Design the guide for the locating plunger of an indexing head. The plunger drops into a notched plate on the spindle, and each stop must repeat within one minute of arc. Distances are measured outward from the spindle axis, along the plunger.
- The cast iron housing has a 24 mm bore with a shoulder at 85 mm. A screwed cover reaches in to 144 mm.
- The plunger is 17.995 mm in diameter and slides 8.8 mm. When seated, its tip is at 73 mm and its shank runs from 87 to 151 mm.
- A pinion of 19 mm outside diameter drives a rack on the plunger's side. Its axis crosses at 124 mm, 16.5 mm beside the plunger's.
- Cuts are held by a separate brake, not by the plunger.
- The plunger is worked by hand many times a day, with oil and some fine chips about.
- Yearly need: 600.

Any side play here becomes an error in the angle, so the guide is as long as the room allows: 58.5 mm, from the shoulder to 0.5 mm short of the cover. Its bore is 18 mm, which leaves 0.005 mm of play. With 56.5 mm of shank guided and the tip 14 mm beyond it, the tip can move 0.0075 mm in all. At 73 mm radius that is 21 seconds of arc, about a third of what is allowed.

The sleeve is turned from case-hardening steel, so that its bore resists wear from chips. It is ground outside to 24.02 mm for a press fit against the shoulder. Pressing closes the bore a little, so it is lapped to size afterwards.

A 20 mm cut across one side lets the pinion reach the rack, with at least 0.9 mm of room around the teeth. About 31 mm of unbroken bore remains on the spindle side of it and 11 mm on the other. The wall is 3 mm.

The part in FreeCAD (millimetres):

```python
"""Plunger sleeve."""

import FreeCAD as App
import Part
from FreeCAD import Vector

EDGE = 0.5

PLUNGER_D = 18
GUIDE_D = 24
GUIDE_R = (85, 143.5)
GUIDE_GRIP = 0.02
RACK_MODULE = 1
RACK_PINION = 17
INDEX_R = 124
INDEX_OFF = PLUNGER_D / 2 + RACK_MODULE * (RACK_PINION / 2 - 1)
WINDOW_D, WINDOW_OFF = 20, INDEX_OFF - 1  # where the pinion reaches through the sleeve

# The outlines of the sleeve and its bore from the low end upward, edges broken
z0, z1 = GUIDE_R
outer_r = (GUIDE_D + GUIDE_GRIP) / 2
bore_r = PLUNGER_D / 2
GUIDE = [
    Vector(outer_r - EDGE, 0, z0),
    Vector(outer_r, 0, z0 + EDGE),
    Vector(outer_r, 0, z1 - EDGE),
    Vector(outer_r - EDGE, 0, z1),
]
GUIDE_BORE = [
    Vector(bore_r + EDGE, 0, z0),
    Vector(bore_r, 0, z0 + EDGE),
    Vector(bore_r, 0, z1 - EDGE),
    Vector(bore_r + EDGE, 0, z1),
]

half = Part.Face(Part.makePolygon(GUIDE + GUIDE_BORE[::-1] + GUIDE[:1]))
sleeve = half.revolve(Vector(0, 0, 0), Vector(0, 0, 1), 360)

window = Part.makeCylinder(
    WINDOW_D / 2, 2 * GUIDE_D, Vector(-GUIDE_D, WINDOW_OFF, INDEX_R), Vector(1, 0, 0)
)

result = sleeve.cut(window)
Part.show(result)
```
